A robot's front bumper bar is carried by two of these parts, each joining the bar to a sliding guide rod; 200 are made a year for use in rain and road dirt. From the centre of the bar's flat rear face, which is 35 mm high, two M5 screws come through 8 mm above and 8 mm below, and the rod's axis runs straight back 18 mm higher, with its 16 mm shoulder seating 56 mm behind the bar and a 12 mm long M8 stud ahead of it. A spring of 20 mm outside diameter presses on the same seat. With both motors pushing at their peak against a post at the bar's tip, one arm takes 1,300 N of push and the other 700 N of pull.

The bar and the rod are 18 mm apart in height, so the load bends the part as well as pressing on it. I mill it from 16 mm thick 6061-T6 plate as a slanted arm, lying on its side so that the whole profile is cut in one pass round.

The front foot is 30 mm high and stays within the bar's 35. The rear head is 26 mm high, so the spring bears above and below the rod, though it overhangs the 16 mm thickness by 2 mm a side. The head is also the weakest section: 1,300 x 18 = 23,400 N mm over about 1,780 mm³, plus 4 MPa of direct pressure, gives 17 MPa.

Screws thread straight into the metal, M5 for 12 mm and M8 for 14, so the stud's shoulder seats before the stud reaches the end of its thread. Anodising keeps off corrosion.

CAD program (FreeCAD, mm):

```python
"""Bumper arm. Drawn on its side: x runs back from the bar, y up."""

from math import radians, sin, tan
import FreeCAD as App
import Part
from FreeCAD import Vector

PITCH = {2: 0.4, 3: 0.5, 4: 0.7, 5: 0.8, 6: 1, 8: 1.25}
BUMPER_Z = 176
BAR_SCREW_PITCH = 16
ARM_T, ARM_L, ARM_HEAD, ROD_Z = 16, 56, 26, 194
ROD_STUD = 12


def outline(*points):
    """A closed face through (x, y), or (x, y, radius) for a rounded corner."""
    corners = []
    for before, point, after in zip(points[-1:] + points[:-1], points, points[1:] + points[:1]):
        p = Vector(point[0], point[1], 0)
        if len(point) > 2:
            a = (Vector(before[0], before[1], 0) - p).normalize()
            b = (Vector(after[0], after[1], 0) - p).normalize()
            half = a.getAngle(b) / 2
            reach = point[2] / tan(half)
            middle = p + (a + b).normalize() * (point[2] / sin(half) - point[2])
            corners.append((p + a * reach, middle, p + b * reach))
        else:
            corners.append((p,))
    edges = []
    for corner, following in zip(corners, corners[1:] + corners[:1]):
        if len(corner) == 3:
            edges.append(Part.Arc(*corner).toShape())
        edges.append(Part.LineSegment(corner[-1], following[0]).toShape())
    return Part.Face(Part.Wire(edges))


def tap(part, points, out, m, depth, pitches=3):
    """Blind threads; the core drill goes so many pitches deeper and ends in its point."""
    r, deep = round(m - PITCH[m], 1) / 2, depth + pitches * PITCH[m]
    into = out * -1
    for p in points:
        part = part.cut([
            Part.makeCylinder(m / 2, depth, p, into),
            Part.makeCylinder(r, deep, p, into),
            Part.makeCone(r, 0, r / tan(radians(59)), p + into * deep, into),
        ])
    return part


foot, rise, head = 15, ROD_Z - BUMPER_Z, ARM_HEAD / 2
profile = outline((0, -foot), (20, -foot, 10), (ARM_L - 10, rise - head, 8), (ARM_L, rise - head, 2), (ARM_L, rise + head, 2), (ARM_L - 18, rise + head, 12), (8, foot, 8), (0, foot))
arm = profile.translated(Vector(0, 0, -ARM_T / 2)).extrude(Vector(0, 0, ARM_T))
arm = tap(arm, [Vector(0, s * BAR_SCREW_PITCH / 2, 0) for s in (1, -1)], Vector(-1, 0, 0), 5, 12)
arm = tap(arm, [Vector(ARM_L, rise, 0)], Vector(1, 0, 0), 8, ROD_STUD + 2)

result = arm.removeSplitter()
Part.show(result)
```
